This block carries a mechanical bird's upright post and tips it back by 90°, between two cheeks 10.4 mm apart. From the point where post and tipping axis cross (x along that axis, y to the rear, z up), it takes a 1.52 mm journal 3.4 long from each side, the left one cross-pinned at x −3.3 by an upright 0.6 mm pin; the post's 2.45 mm bearing from z −2.3 to 2.9, with a collar above and a 3.84 mm pinion, 2 high, below; and a 1.95 mm rack rod along x at y 2.32, z −3.3, guided on both sides of the pinion, with a 2.8 mm spring bearing on its right end. A 1 mm stop pin stands out on the left at y 3.3, z 0, the tipping torque reaches 12 N mm, and 300 are made a year.

Four bores in fixed relation call for one solid piece. It is sawn from 7 × 8 mm free-cutting brass bar, milled on its underside and then reamed.

At 10 mm wide it has 0.2 mm to each cheek. The body is 5 mm high, from z −2.2 to 2.8, so the post's 5.2 mm bearing has 0.2 of end play in its 2.5 mm bore.

Below, all is milled away but two lugs, each 2 wide, 3.8 deep and 3 high. The 6 mm between them leaves room for the pinion, and a 2 mm bore through both guides the rack. The right lug and the body above it give the spring its seat.

The side bores are 1.5 mm and grip the journals. The cross pin's hole runs right through at x −3.3. At 12 N mm the pin sees 12 / 1.52 = 8 N on each shear plane, 28 MPa. The stop pin has a blind hole 2 mm deep.

The part in CadQuery (millimetres):

```python
"""Cradle. A bar whose underside is milled away but for the two lugs that guide the rack."""

import cadquery as cq

PIN_GRIP = 0.01
UPRIGHT_PIN_Y = 3.3
STEADY_DEEP = 2
AXLE_PIN_X = -3.3
CRADLE_W, CRADLE_BAR, CRADLE_MIDDLE, CRADLE_LUG = 10, (7, 8), (1, -1.2), (2, 3.8, 3)
RACK_Y = 2.32
RACK_Z = -3.3


def drilled(at, d, depth):
    """A blind hole with the drill's point."""
    return (
        cq.Workplane("XY", origin=at)
        .polyline([(0, 0), (0, d / 2), (depth, d / 2), (depth + 0.3 * d, 0)])
        .close()
        .revolve(360, (0, 0, 0), (1, 0, 0))
    )


(deep, high), (y, z), (lug_w, lug_d, lug_h) = CRADLE_BAR, CRADLE_MIDDLE, CRADLE_LUG

bar = cq.Workplane("XY", origin=(0, y, z + lug_h / 2)).box(CRADLE_W, deep, high - lug_h)
lugs = (
    cq.Workplane("XY", origin=(0, y + (deep - lug_d) / 2, z - (high - lug_h) / 2))
    .rarray(CRADLE_W - lug_w, 1, 2, 1)
    .box(lug_w, lug_d, lug_h)
)

result = (
    bar.union(lugs)
    .cut(cq.Workplane("XY").circle(2.5 / 2).extrude(10, both=True))
    .cut(cq.Workplane("YZ").circle(1.5 / 2).extrude(CRADLE_W, both=True))
    .cut(cq.Workplane("YZ").center(RACK_Y, RACK_Z).circle(2 / 2).extrude(CRADLE_W, both=True))
    .cut(cq.Workplane("XY").center(AXLE_PIN_X, 0).circle((0.6 - PIN_GRIP) / 2).extrude(10, both=True))
    .cut(drilled((-CRADLE_W / 2, UPRIGHT_PIN_Y, 0), 1 - PIN_GRIP, STEADY_DEEP))
)
```
